Close the open end of a hollow model blade, and give us a way to trim the rotor's balance there by about 1 g.

The blade ends at radius 1143. Its section is NACA 0012, 86 chord, thickened to 1 mm at the trailing edge and swept back 30°. The skins are 0.5 thick with 0.05 of glue. A foam filler stops 4 mm short of the end and can be pocketed for you up to 25 mm in from the end, near the quarter chord. The nose rod stops 6 mm from the end, and paste fills the last 5 mm or so of the trailing edge.

Trimming is done with self-locking M5 set screws, with a nylon patch on the thread, of different lengths, 12 mm as standard, reached from the tip. At 1700 rpm this place sees 3,700 g. Four blades, so four a year.

The shape is a swept aerofoil slice with a boss on its back, and only four are wanted, so I print it in resin and paint it with the blade.

The slice is 4 thick and fits between the upper and lower skins with the glue gap. Its front is cut off flat and stops 1.5 short of the skins' inside at the nose, so that opening must be filled with paste when the cap is glued in. The boss is 12 wide and reaches 24 in from the tip face, centred on the quarter chord there, so changing the screw hardly shifts the blade's chordwise balance. Its top and bottom follow the skins, which makes it over 8 deep and adds glue area.

The hole is printed at 4.2, 21 deep, which leaves 3 of resin behind it, and is then tapped M5. The 12 mm screw has room to be exchanged for a longer one.

Cap and screw together pull with about 220 N. Spread over some 1,100 mm² of glue, that is 0.2 MPa.

CAD program (build123d, mm):

```python
"""Tip cap."""

import math
from build123d import *

ROTOR_R, CHORD, THICKNESS, TRAILING_EDGE = 1143, 86, 0.12, 1.0  # blunt trailing edge
KINK_R, SWEEP = 1029, 30
SKIN_T = 0.5
GLUE = 0.05
CORE_REAR = -59.5
TIP_CAP_T, TIP_CAP_FRONT, TRIM_BOSS_L, TRIM_BOSS_W, TRIM_DEPTH = 4, 19.5, 24, 12, 18
METRIC = {3: (0.5, 3.4, 5.5, 2.5, 5.5), 4: (0.7, 4.5, 7, 3, 7), 5: (0.8, 5.5, 8.5, 4, 8), 6: (1, 6.6, 10, 5, 10), 8: (1.25, 9, 13, 6, 13),
          10: (1.5, 11, 16, 8, 16), 12: (1.75, 13.5, 18, 10, 18), 14: (2, 15.5, 21, 12, 21), 16: (2, 17.5, 24, 14, 24)}
DOWN = (Align.CENTER, Align.CENTER, Align.MAX)
X = Vector(1, 0, 0)
Y = Vector(0, 1, 0)


def aim(origin, z_dir, x_dir=None):
    return Location(Plane(origin, x_dir=x_dir, z_dir=z_dir))


def drilled(d, depth):
    Cylinder(d / 2, depth, align=DOWN, mode=Mode.SUBTRACT)


NOSE_Y = CHORD / 4


def half_depth(s):
    """Half the depth of the section at the share s of its chord."""
    naca = 5 * THICKNESS * CHORD * (0.2969 * s ** 0.5 - 0.126 * s - 0.3516 * s ** 2 + 0.2843 * s ** 3 - 0.1036 * s ** 4)
    return naca + TRAILING_EDGE / 2 * s ** 2


def swept(r):
    return -max(r - KINK_R, 0) * math.tan(math.radians(SWEEP))


def skin_line(r, inset=0.0, last=1.0):
    """The upper surface, so far inside the outline, from the nose to a share of the chord."""
    points = []
    for s in (last * (1 - math.cos(math.pi * k / 24)) / 2 for k in range(25)):
        outward = Vector(0, half_depth(s + 1e-6) - half_depth(s), CHORD * 1e-6).normalized() if s else Y
        points.append(Vector(r, NOSE_Y - CHORD * s + swept(r), half_depth(s)) - outward * inset)
    return Edge.make_spline(points, parameters=list(range(25)))


def along_span(section, start, end):
    """A solid that follows the sweep, from a function that gives its section at a radius."""
    return Solid.make_loft([Wire(section(r)) for r in ([start, KINK_R, end] if start < KINK_R < end else [start, end])], ruled=True)


def room_in_skins(start, end):
    def section(r):
        upper = skin_line(r, SKIN_T + GLUE, 0.96)
        lower = upper.mirror(Plane.XY)
        return [upper, Edge.make_line(upper @ 1, lower @ 1), lower]

    return along_span(section, start, end)


TIP_CAP_R, TRIM_Y = ROTOR_R - TIP_CAP_T, swept(ROTOR_R)


def on_sweep(*points):
    return [(r, y + swept(r)) for r, y in points]


def trim_boss(play=0.0):
    with BuildSketch() as boss:
        with Locations((ROTOR_R, TRIM_Y)):
            RectangleRounded(2 * (TRIM_BOSS_L + play), TRIM_BOSS_W + 2 * play, 3.2 + play)
    return boss.sketch


with BuildSketch() as plan:
    Polygon(*on_sweep((TIP_CAP_R, CORE_REAR), (ROTOR_R, CORE_REAR), (ROTOR_R, TIP_CAP_FRONT), (TIP_CAP_R, TIP_CAP_FRONT)), align=None)
    add(trim_boss())
with BuildPart() as cap:
    extrude(plan.sketch, CHORD, both=True)
    add(room_in_skins(KINK_R, ROTOR_R), mode=Mode.INTERSECT)
    with Locations(aim((ROTOR_R, TRIM_Y, 0), X)):  # printed at its core size, and tapped M5
        drilled(5 - METRIC[5][0], TRIM_DEPTH + 3)

result = cap.part
```
